Behind a robot's base sit its plugs and a battery board, and they need a cover. Datum: the robot's vertical axis at the foot's underside, x to the rear, z up.
A steel frame is fixed to the base's rear face at x 127. Its side flanges have outer faces at y ±76.5 and M3 nuts at x 138, z 17 and 178. Its floor, at z 3 to 4.5, runs out to x 212.6.
The cover's rear carries two 32 mm sockets at y ±44, z 48, each on four M3 in a 31 mm square, two M10 air unions at y ±11, z 24, and a pressed-in 7.1 mm earth post at y 64, z 100. Three cells on a board between z 97 and 163 are changed from outside, under a flat lid of 142 by 88 mm with M3 at (±65, ±37).
Stay below z 200. Trolleys will hit it. IP40; 1,500 a year.

I fold the cover from one blank of 1.5 mm DC01, which takes knocks and holds pressed-in nuts. The sides lap outside the frame's flanges, where four M3 screws hold them, and the frame's floor closes the bottom.

The sockets need an upright rear wall, while the lid should face a person standing behind. So the wall stops at z 125 and the roof slopes up to z 191 just short of the base. The slope is 99 mm long and takes the 88 mm lid. Its window of 114 by 68 mm leaves a rim of at least 10 mm for the lid and its nuts.

The roof is bent first, twice, and then the two sides. The roof ends 0.2 mm inside them, so no weld is needed. Where the bends meet, each upper rear corner has a relief. It leaves a small hole that wants a seal from inside.

The folded box is tumbled to break its edges. The lid's four nuts and the earth post are then pressed into bare steel, because powder in their holes would keep them from seating and could cut the box off from earth. Their threads and the post's end face are capped while the box is powder coated.

CAD program (CadQuery, mm):

```python
"""Connector box."""

import math
import cadquery as cq

SHEET = 1.5
UNION_M = (10, 1)
CLEARANCE = {3: 3.4, 4: 4.5, 5: 5.5, 6: 6.6, 8: 9}


def grid(us, vs):
    return [(u, v) for u in us for v in vs]


BLOCK_Y = 78
REAR_X = 127
BOX_EARTH = (64, 100)
BOX_X, BOX_T, BOX_BOTTOM, BOX_EAVE, BOX_RIDGE = 215, SHEET, 3, 125, (140, 191)
BOX_SCREWS = [(138, 17), (138, 178)]
LID_WINDOW = (2 * 57, 2 * 34, 6)  # width, height, corner radius
LID_SCREWS = grid((-65, 65), (-37, 37))
FRAME_Y = BLOCK_Y - BOX_T
SOCKETS = [(-44, 48), (44, 48)]
SOCKET_D = 32
SOCKET_HOLES = grid((-15.5, 15.5), (-15.5, 15.5))
AIR_INLETS = [(-11, 24), (11, 24)]


def shifted(points, by):
    return [(p[0] + by[0], p[1] + by[1], *p[2:]) for p in points]


def left_side(points, t):
    """The left side of a bent sheet: its start, the two ends of each bend, its end."""
    points = [cq.Vector(*p) for p in points]
    ways = [(b - a).normalized() for a, b in zip(points, points[1:])]
    offsets = [cq.Vector(-w.y, w.x) * (t / 2) for w in ways]
    found = [points[0] + offsets[0]]
    for k, p in enumerate(points[1:-1]):
        setback = 1.5 * t * math.tan(ways[k].getAngle(ways[k + 1]) / 2)
        found.append(p - ways[k] * setback + offsets[k])
        found.append(p + ways[k + 1] * setback + offsets[k + 1])
    return found + [points[-1] + offsets[-1]]


def bent_section(workplane, points, t):
    """The section of a sheet along a middle line, with inside radii of one thickness."""
    there, back = left_side(points, t), left_side(points[::-1], t)
    section = workplane.moveTo(there[0].x, there[0].y)
    for side in (there, back):
        if side is back:
            section = section.lineTo(side[0].x, side[0].y)
        for k, p in enumerate(side[1:]):
            if k % 2:
                section = section.tangentArcPoint((p.x, p.y), relative=False)
            else:
                section = section.lineTo(p.x, p.y)
    return section.close()


CLINCH_D = 4.2
POST_D = 7.1
BOX_FRONT, BOX_BACK = REAR_X + 0.5, BOX_X - BOX_T / 2
BOX_ROOF = [(BOX_BACK, BOX_EAVE - 4), (BOX_BACK, BOX_EAVE), BOX_RIDGE, (BOX_FRONT, BOX_RIDGE[1])]
BOX_SIDE = [(BOX_X - 4, BOX_BOTTOM), (BOX_X - 4, BOX_EAVE + 3.5), (BOX_RIDGE[0], BOX_RIDGE[1] + BOX_T / 2), (BOX_FRONT, BOX_RIDGE[1] + BOX_T / 2), (BOX_FRONT, BOX_BOTTOM)]
BOX_ROOF_Y, BOX_NECK_Y = FRAME_Y - 0.2, FRAME_Y - 3
BOX_HOLES = [(SOCKETS, SOCKET_D + 0.5), ([p for at in SOCKETS for p in shifted(SOCKET_HOLES, at)], CLEARANCE[3]), (AIR_INLETS, UNION_M[0] + 0.2), ([BOX_EARTH], POST_D)]
SLOPE = cq.Plane(
    origin=((BOX_BACK + BOX_RIDGE[0]) / 2, 0, (BOX_EAVE + BOX_RIDGE[1]) / 2),
    xDir=(0, 1, 0),
    normal=(BOX_RIDGE[1] - BOX_EAVE, 0, BOX_BACK - BOX_RIDGE[0]),
)

y = FRAME_Y + BOX_T / 2
box = bent_section(cq.Workplane("XZ"), BOX_ROOF, BOX_T).extrude(BOX_ROOF_Y, both=True)

# corner reliefs
reliefs = (
    cq.Workplane("XY", origin=(BOX_BACK, 0, BOX_EAVE - 3))
    .pushPoints([(0, -FRAME_Y), (0, FRAME_Y)])
    .box(4, 2 * (FRAME_Y - BOX_NECK_Y), 2)
)
box = box.cut(reliefs)

back = bent_section(
    cq.Workplane("XY", origin=(0, 0, BOX_BOTTOM)),
    [(BOX_X - 4, -y), (BOX_BACK, -y), (BOX_BACK, y), (BOX_X - 4, y)],
    BOX_T,
).extrude(BOX_ROOF[0][1] - BOX_BOTTOM)
box = box.union(back)

for s in (-1, 1):
    side = (
        cq.Workplane("XZ", origin=(0, s * y, 0))
        .polyline(BOX_SIDE)
        .close()
        .pushPoints(BOX_SCREWS)
        .circle(CLEARANCE[3] / 2 + 0.2)
        .extrude(BOX_T / 2, both=True)
    )
    box = box.union(side)

for points, d in BOX_HOLES:
    holes = (
        cq.Workplane("YZ", origin=(BOX_BACK, 0, 0))
        .pushPoints(points)
        .circle(d / 2)
        .extrude(BOX_T, both=True)
    )
    box = box.cut(holes)

# the cells are changed through this window
width, height, corner_r = LID_WINDOW
window = (
    cq.Sketch()
    .rect(width, height)
    .vertices()
    .fillet(corner_r)
    .reset()
    .push(LID_SCREWS)
    .circle(CLINCH_D / 2)
    .reset()
)
box = box.cut(cq.Workplane(SLOPE).placeSketch(window).extrude(BOX_T, both=True))

result = box
```
